A strut steadies a crane's column from the roof in front of it. Its two bolts lie 557 mm apart, the upper one 223 mm above the lower. At each end, an end fitting and a closing cap take up 58 mm from the bolt's centre, and they can be made to suit any section. The strut lies beside its lugs, so the pull is 10 mm off its middle. The column can stand alone. Each end is clamped by an M16 bolt in a 17.5 mm hole and slips at about 10 kN, so that is the most the strut can be asked to carry, in push or pull. It is welded to its fittings and lives in salt spray; one boat has one, which makes five a year.

Push and pull of 10 kN over half a metre suit a plain round tube. I take 6061-T6, 40 mm across with a 3 mm wall, sawn square to 557 - 2 x 58 = 441 mm.

Its section is 349 mm², so 10 kN gives 29 MPa. The 10 mm offset adds at most 10 kN x 10 mm / 3,000 mm³ = 33 MPa. Together that is 62 MPa, which leaves room for the strength that 6061 loses beside a weld.

Buckling does not decide: between the bolts the tube's Euler load is about 130 kN, more than it takes to make it yield.

The 3 mm wall is there for the weld as much as for the load, since thinner tube burns through easily. Both ends are cut square, with no holes, so that the caps close the tube and no salt water gets in.

CAD program (CadQuery, mm):

```python
"""Short stay."""

from math import dist
import cadquery as cq

SKIN = 3
STAY_D = 40
STAY_WALL = 3
STAY_EYE = 55
SHORT_STAY = ((435, 2085), (945, 1862))


def inset(span, by):
    return span[0] + by, span[1] - by


def sleeve(bore, d, z0, z1):
    """A length of tube."""
    return (
        cq.Workplane("XY", origin=(0, 0, z0))
        .circle(d / 2)
        .circle(bore / 2)
        .extrude(z1 - z0)
    )


def stay_tube(ends):
    return sleeve(STAY_D - 2 * STAY_WALL, STAY_D, *inset((0, dist(*ends)), STAY_EYE + SKIN))


def make_short_stay():
    return stay_tube(SHORT_STAY)


result = make_short_stay()
```
